Background: the lower of two body plates of a six-rotor spraying drone. It ties six arms together and stands on four legs. Datum: centre, X along arm 1, Y to the rear; mm.

- Arm clamps every 60°: M3 at radius 148, 167 and 186, 18.5 each side; clamps end at 191.
- Walls, 2 thick, 165 out at 30° + 60° steps: two 18-wide tabs each, 43 either side of middle.
- M3 posts: radius 85 at 30° + 60° steps; radius 124 at 30, 150, 210, 330°.
- Leg sockets, M3: x ±121 and ±142, y ±50 and ±70.
- Power board, M3: (±38, ±22).
- Lead clamps, M3: (±40, −140). Hose tees, M3: (±88.5, 100).
- Grommets: 34 × 30, corners 8, at (±40, −112); 7.5 round at (112, −24).
- Each arm pulls outward with 1.0 kN; each leg pushes up with 100 N.
- Spray drift; 200 a year, low cost.

The plate works mainly in its own plane: each arm pulls 1.0 kN through six screws. I choose phenolic laminate, 2.5 mm thick. It shrugs off damp, costs far less than carbon and needs no tool, because a router cuts outline and holes in one clamping.

Each screw bears 1,000 / 6 = 170 N, which is 170 / (3 × 2.5) = 23 MPa on the hole's edge. Across a clamp's 45 mm, less two 3.2 mm holes, the pull is 10 MPa.

The outline is a hexagon, 352 mm across the flats that face the walls. Its corners are clipped at 191 mm, level with the clamps' ends, which leaves about 5 mm beyond the outer screws. Corners are rounded to 20 mm.

The wall slots are 2.2 mm wide for 2 mm walls. Their round ends lie beyond the 18 mm straight part, so the square tabs go in without filing.

The model, in CadQuery:

```python
"""Bottom plate."""

import math
import cadquery as cq

ARMS = 6
ARM_Z = 412  # arm axes above the floor
M3_PLATE = 3.2
PLATE_FLAT, PLATE_CORNER, PLATE_ROUND = 176, 191, 20
GAP = 40
BOTTOM_T = 2.5
SHEET_T = 2
WALL_R = 165
TAB_L, TAB_PITCH, TAB_PLAY = 18, 86, 0.2
SPACER_R = 85
CANOPY_SCREW_R = 124
SPACER_AT = [(SPACER_R, 30 + 60 * k) for k in range(ARMS)]
CANOPY_AT = [(CANOPY_SCREW_R, a) for a in (30, 150, 210, 330)]
LEAD_SLOT, LEAD_SLOT_R, LEAD_SLOT_AT = (34, 30), 8, (40, -112)  # battery leads
SADDLE_Y = -140
PUMP_LEAD_D, PUMP_LEAD_AT = 7.5, (112, -24)  # its grommet grips the lead
ROOT_R = 167
ROOT_SCREWS = [(x, y) for x in (-19, 0, 19) for y in (-18.5, 18.5)]
BOARD_HOLES = [(x, y) for x in (-38, 38) for y in (-22, 22)]
SKID_X = 281
SKID_Z = 17
LEG_Y = 60
LEG_LEAN = 21
WEDGE_SCREWS = [(x, y) for x in (-17, 4) for y in (-10, 10)]
TEE_LUG_Z = 11.5
ARM_TEE_AT = (100, 100)  # under the belly, so that no liquid enters the body


def polar(r, angle):
    return r * math.cos(math.radians(angle)), r * math.sin(math.radians(angle))


def both(half):
    return -half, half


LEAN = math.radians(LEG_LEAN)
BELLY_Z = ARM_Z - GAP / 2 - BOTTOM_T
LEG_SPAN = (BELLY_Z - SKID_Z) / math.cos(LEAN)
LEG_TOP_X = SKID_X - LEG_SPAN * math.sin(LEAN)
LEG_SCREWS = [(s * (LEG_TOP_X + x), leg + y) for s in (1, -1) for leg in (-LEG_Y, LEG_Y) for x, y in WEDGE_SCREWS]
SADDLE_AT = [(x, SADDLE_Y) for x in both(LEAD_SLOT_AT[0])]
TEE_SCREWS = [(side * (ARM_TEE_AT[0] - TEE_LUG_Z), ARM_TEE_AT[1]) for side in (1, -1)]


def drilled(plate, points, d=M3_PLATE):
    return plate.faces(">Z").workplane(origin=(0, 0, 0)).pushPoints(points).hole(d)


def hexagon(flat, thickness):
    return cq.Workplane("XY").polygon(ARMS, 2 * flat / math.cos(math.pi / ARMS)).extrude(thickness)


def body_outline(thickness):
    """What both body plates share: outline, root clamp screws, wall slots and spacer screws."""
    plate = (
        hexagon(PLATE_FLAT, thickness)
        .intersect(hexagon(PLATE_CORNER, thickness).rotate((0, 0, 0), (0, 0, 1), 30))
        .edges("|Z")
        .fillet(PLATE_ROUND)
    )
    root_screws = [
        polar(math.hypot(ROOT_R + x, y), 60 * k + math.degrees(math.atan2(y, ROOT_R + x)))
        for k in range(ARMS)
        for x, y in ROOT_SCREWS
    ]
    plate = drilled(plate, root_screws)
    slot_w = SHEET_T + TAB_PLAY
    wall_slots = (
        cq.Workplane("XY")
        .pushPoints([(WALL_R, y) for y in both(TAB_PITCH / 2)])
        .slot2D(TAB_L + slot_w, slot_w, 90)
        .extrude(thickness)
    )
    for k in range(ARMS):
        plate = plate.cut(wall_slots.rotate((0, 0, 0), (0, 0, 1), 30 + 60 * k))
    return drilled(plate, [polar(*p) for p in SPACER_AT + CANOPY_AT])


lead_slots = (
    cq.Workplane("XY")
    .pushPoints([(x, LEAD_SLOT_AT[1]) for x in both(LEAD_SLOT_AT[0])])
    .rect(*LEAD_SLOT)
    .extrude(BOTTOM_T)
    .edges("|Z")
    .fillet(LEAD_SLOT_R)
)

part = body_outline(BOTTOM_T)
part = drilled(part, LEG_SCREWS + BOARD_HOLES + SADDLE_AT + TEE_SCREWS)
part = drilled(part, [PUMP_LEAD_AT], PUMP_LEAD_D)
result = part.cut(lead_slots)
```
